- Visible front of a shallow drawer in a walnut desk. The user presses it in by 3 mm to release the drawer, then pulls it by its edges.
- Datum: centre of the opening, in the plane of the apron's face. The opening is 401 mm wide and 45 mm high; the front lies flush in it.
- Drawer sides, 15 mm thick, stand 345.6 mm apart inside and begin 6 mm behind the face. Each has a housing inside, 5 mm deep, from 11.8 to 20 mm behind the face.
- Fixed slide channels stand in the 12.7 mm beside each drawer side. They begin 10 mm behind the face.
- The bottom's tongue, 5 mm thick and 4.5 mm long, enters from behind, 4 mm above the drawer's lower edge.
- Load: 200 N pull against the open stop.
- 2,000 a year, indoors.

The face is 398 × 42 mm, which leaves 1.5 mm all round: enough to move freely, and a narrow, even line to look at. Solid walnut matches the desk, and its edges are eased by 1 mm where fingers pull. The upper and lower edges are rounded over the full 398 mm: with only the last 26.2 mm at each end rounded, the 345.6 mm between would be square to the fingers.

Only a 6 mm lip covers the slides. Pressed in by 3 mm, it still clears their fixed ends by 1 mm.

Between the sides the board is 20 mm thick, lip included. An 8 mm tongue at each end enters the side's housing. A pull therefore bears on wood and not only on glue: 100 N a side shears the tongue over about 310 mm², at 0.3 MPa. The tongues are 0.2 mm short at each end, to leave room for glue.

A groove for the bottom, 5.2 mm wide and 5 mm deep, runs the full length, so the router needs no stopped cut. Slots and groove are cut from the inside, then the face's edges are eased.

The part in CadQuery (millimetres):

```python
"""Drawer front. It lies flat, inner face up: the face is on z = 0, and the lower edge on y = 0, 21 mm below the brief's datum."""

import cadquery as cq

fine_ease = 1
glue_fit = 0.2
notch_w = 401
notch_h = 45
gap = 1.5
front_l, front_h = notch_w - 2 * gap, notch_h - 2 * gap
lip_t, lock_slot, lock_tongue = 6, 6, 8  # lock joint
front_t = lip_t + lock_slot + lock_tongue
slide_t = 12.7
side_t = 15
housing = 5
box_w = notch_w - 2 * slide_t
inner_w = box_w - 2 * side_t
back_l = inner_w + 2 * housing
bottom_t, bottom_rebate = 9, 4
bottom_groove = bottom_t - bottom_rebate + glue_fit

board = (True, False, False)
front = (
    cq.Workplane("XY")
    .box(front_l, front_h, lip_t, centered=board)
    .faces("<Z")
    .edges()
    .fillet(fine_ease)
)
# The thick middle starts behind the lip, so that it doesn't fill in the eased edges
front = front.union(
    cq.Workplane("XY", origin=(0, 0, lip_t))
    .box(inner_w, front_h, front_t - lip_t, centered=board)
)
front = front.union(
    cq.Workplane("XY", origin=(0, 0, lip_t + lock_slot))
    .box(back_l - 2 * glue_fit, front_h, lock_tongue, centered=board)
)
front = front.cut(
    cq.Workplane("XY", origin=(0, bottom_rebate, front_t - housing))
    .box(front_l, bottom_groove, housing, centered=board)
)

result = front
```
